Two kinds of hollow ABS robot foot need a lid that also gives their fixing screws something to bite. One lid must serve both, 10,000 a year.

Datum is the foot's root face. The opening there is 27.5 × 15.9 mm with 3.2 mm corners. It narrows by 14° on every side down to a 0.8 mm ledge, 2 mm deep. Beyond the ledge, a space of 22 × 9 mm is free to 10 mm below the root face.

The shin's flat end presses on the lid. Two 2.9 mm thread-forming screws come through it, 11 mm apart along the opening's length, and reach 7.5 mm past its face. A push at the foot's tip puts 0.12 N·m across the short side. Lid and foot are never separated, but the screws are undone whenever the user changes feet. Tightening them must not strain the joint between lid and foot.

A permanent joint between two ABS parts suits ultrasonic welding, so the lid is an ABS moulding too. A pointed ridge 0.3 mm high runs round its underside and melts onto the ledge. The edge has the opening's 14° bevel with 0.1 mm of play, which centres the lid before the weld.

The lid is 2.2 mm thick in a seat 2 mm deep. It stands 0.2 mm proud, so the shin touches only the lid. The screws then clamp lid to shin, and their preload never reaches the weld.

The screws need more depth than the plate has. Two 6 mm bosses reach 9 mm below the outer face, with 2.4 mm pilot holes countersunk at the top. A 1.2 mm rib ties them together. The tip's push asks 0.12 N·m / 7.9 mm = 15 N, or about 8 N a screw.

Threads formed in ABS wear with every foot change; how many they stand is to be tested.

The model, in FreeCAD:

```python
"""Foot plate. Its outer face lies on z = 0, 0.2 above the foot's root face; its bosses point to -z, and its length runs along y."""

import math
import FreeCAD as App
import Part
from FreeCAD import Vector

DRAFT = 0.7  # on long faces along a mould's pull
FIX_PITCH = 11  # between the two foot screws
M3_CLEAR = 3.2
PLATE_W, PLATE_H, PLATE_R, PLATE_T, PLATE_BEVEL, PLATE_PLAY = 27.5, 15.9, 3.2, 2.2, 14, 0.1  # the opening in the foot's root face: length, width and corners; then the plate's thickness, bevel and play
PLATE_PROUD = 0.2
WELD_RIDGE = 0.3  # energy director under its rim
FOOT_PILOT, BOSS_D, BOSS_L, RIB_T = 2.4, 6, 9, 1.2


def tan(degrees):
    return math.tan(math.radians(degrees))


def plate_outline(inset, z):
    x, y = PLATE_H / 2 - PLATE_R, PLATE_W / 2 - PLATE_R
    corners = [(x, y, 0), (-x, y, 90), (-x, -y, 180), (x, -y, 270)]
    arcs = [Part.makeCircle(PLATE_R - inset, Vector(cx, cy, z), Vector(0, 0, 1), a, a + 90) for cx, cy, a in corners]
    edges = []
    for i, arc in enumerate(arcs):
        following = arcs[(i + 1) % 4]
        start = arc.valueAt(arc.LastParameter)
        end = following.valueAt(following.FirstParameter)
        edges += [arc, Part.makeLine(start, end)]
    return Part.Wire(edges)


def rib_outline(grow, z):
    x, y = RIB_T / 2 + grow, FIX_PITCH / 2 + grow
    return Part.makePolygon([Vector(-x, -y, z), Vector(x, -y, z), Vector(x, y, z), Vector(-x, y, z), Vector(-x, -y, z)])


def screw_bosses():
    """Two bosses for the foot screws that hang from z = 0, tied by a rib."""
    height = BOSS_L - 1
    bosses = [
        Part.makeCone(BOSS_D / 2, BOSS_D / 2 + height * tan(DRAFT), height, Vector(0, y, -BOSS_L))
        for y in (-FIX_PITCH / 2, FIX_PITCH / 2)
    ]
    rib = Part.makeLoft([rib_outline(0, -BOSS_L / 2 - 1), rib_outline(BOSS_L / 2 * tan(DRAFT), -1)], True, True)
    return rib.multiFuse(bosses).removeSplitter()


def screw_pilots(sink_d):
    """The bosses' pilot holes, countersunk at z = 0."""
    pilots = []
    for y in (-FIX_PITCH / 2, FIX_PITCH / 2):
        pilots.append(Part.makeCone(FOOT_PILOT / 2 - BOSS_L * tan(DRAFT), FOOT_PILOT / 2, BOSS_L, Vector(0, y, -BOSS_L)))
        pilots.append(Part.makeCone(sink_d / 2 - 1, sink_d / 2, 1, Vector(0, y, -1)))
    return pilots[0].multiFuse(pilots[1:])


rim = PLATE_PLAY + (PLATE_T - PLATE_PROUD) * tan(PLATE_BEVEL)
ridge_z = -PLATE_T - WELD_RIDGE
ridge = Part.makeLoft([plate_outline(rim, -PLATE_T), plate_outline(rim + WELD_RIDGE, ridge_z)], True, True)
ridge = ridge.cut(Part.makeLoft([
    plate_outline(rim + 2 * WELD_RIDGE + 0.1, -PLATE_T),
    plate_outline(rim + WELD_RIDGE + 0.1, ridge_z),
], True, True))
plate = Part.makeLoft([plate_outline(rim, -PLATE_T), plate_outline(rim - PLATE_T * tan(PLATE_BEVEL), 0)], True, True)
plate = plate.fuse(ridge).fuse(screw_bosses()).removeSplitter()
plate = plate.cut(screw_pilots(M3_CLEAR))

result = plate
Part.show(result)
```
